At the tip of a winch's boom hangs a pulley head that must swing freely about the boom's axis, so that the cable can pull it into line. Your part joins the two. The boom is a steel tube with a 19.0 mm bore and a 1.6 mm wall; its end face is the datum. A 4.2 × 19 mm tapping screw goes through its wall 22 mm back from the end. The head is a pair of plates in 30% glass-filled nylon that close round your part. Together they form a collar with a 13.3 mm bore, 24 mm long, whose rear face lies against the tube's end; in front of it they leave a recess 25 mm across. The cable pushes the collar toward the tube and, at worst, tips it with 8.4 N·m. The head mustn't come off if it is knocked outward. Greased, but wet with salt water. Quantity: 12,000 a year.

Since the plates close round it, this can be one piece with a knob at its end and no loose retaining ring. I mould it in 30% glass-filled nylon for its strength. Against plates of the same nylon it would wear if it ran dry, but greased it will do for a head that only swings into line.

An 18.7 mm plug goes 36 mm into the tube, and the screw bites in a 3.5 mm cross hole. The stem is 13 mm, 0.3 mm under the collar's bore, and 24.5 mm long from the tube's end to the knob, so the head has 0.5 mm of end play. A 24 mm knob keeps it on.

The stem's root is the weak place. With its core the section modulus is about 210 mm³, so 8.4 N·m gives 40 MPa before the corner is counted. A sharp corner would raise the peak about 2.7 times, to some 110 MPa: about all that this nylon bears when wet. So a 1.5 mm fillet runs from the plug's shoulder into the stem, which brings the peak down to about 65 MPa. The shoulder lies 1.5 mm inside the tube to make room for it, so the fillet ends at the tube's end, clear of the collar. The step in the plug's core lies 4 mm behind the shoulder, which keeps the wall there thick.

A solid piece would sink and warp. Cores from both ends hollow it out and leave a 4 mm wall between them, where stem meets knob; the knob's own wall is about 3 mm.

The model, in FreeCAD:

```python
"""Boom end."""

import FreeCAD as App
import Part
from FreeCAD import Vector

BOOM_D = 22.225
BOOM_WALL = 1.6
HEAD_FACES = (-11, 13)
KNOB_D = 24
KNOB_L = 18
STEM_D = 13
PLUG_L = 36
PLUG_SCREW_AT = 22
ROOT_R = 1.5  # the fillet at the stem's root, which lies inside the tube


def turned(points):
    """A solid of revolution about Z through (r, z)."""
    outline = Part.makePolygon([Vector(r, 0, z) for r, z in points + points[:1]])
    return Part.Face(outline).revolve(Vector(0, 0, 0), Vector(0, 0, 1), 360)


plug, stem, knob, neck = BOOM_D / 2 - BOOM_WALL - 0.15, STEM_D / 2, KNOB_D / 2, HEAD_FACES[1] - HEAD_FACES[0] + 0.5
end = turned([(4.6, -PLUG_L), (plug - 0.6, -PLUG_L), (plug, 2 - PLUG_L), (plug, -ROOT_R), (stem, -ROOT_R), (stem, neck - 0.3), (knob, neck), (knob, neck + KNOB_L),
              (knob - 3, neck + KNOB_L), (knob - 3.3, neck + 3), (0, neck + 3), (0, neck - 1), (2.2, neck - 1), (2.6, -4 - ROOT_R), (4.2, -4 - ROOT_R)])
root = [e for e in end.Edges
        if isinstance(e.Curve, Part.Circle)
        and abs(e.Curve.Radius - stem) < 1e-5
        and abs(e.Curve.Center.z + ROOT_R) < 1e-5]
end = end.makeFillet(ROOT_R, root)
screw = Part.makeCylinder(1.75, BOOM_D, Vector(-BOOM_D / 2, 0, -PLUG_SCREW_AT), Vector(1, 0, 0))

result = end.cut(screw)
Part.show(result)
```
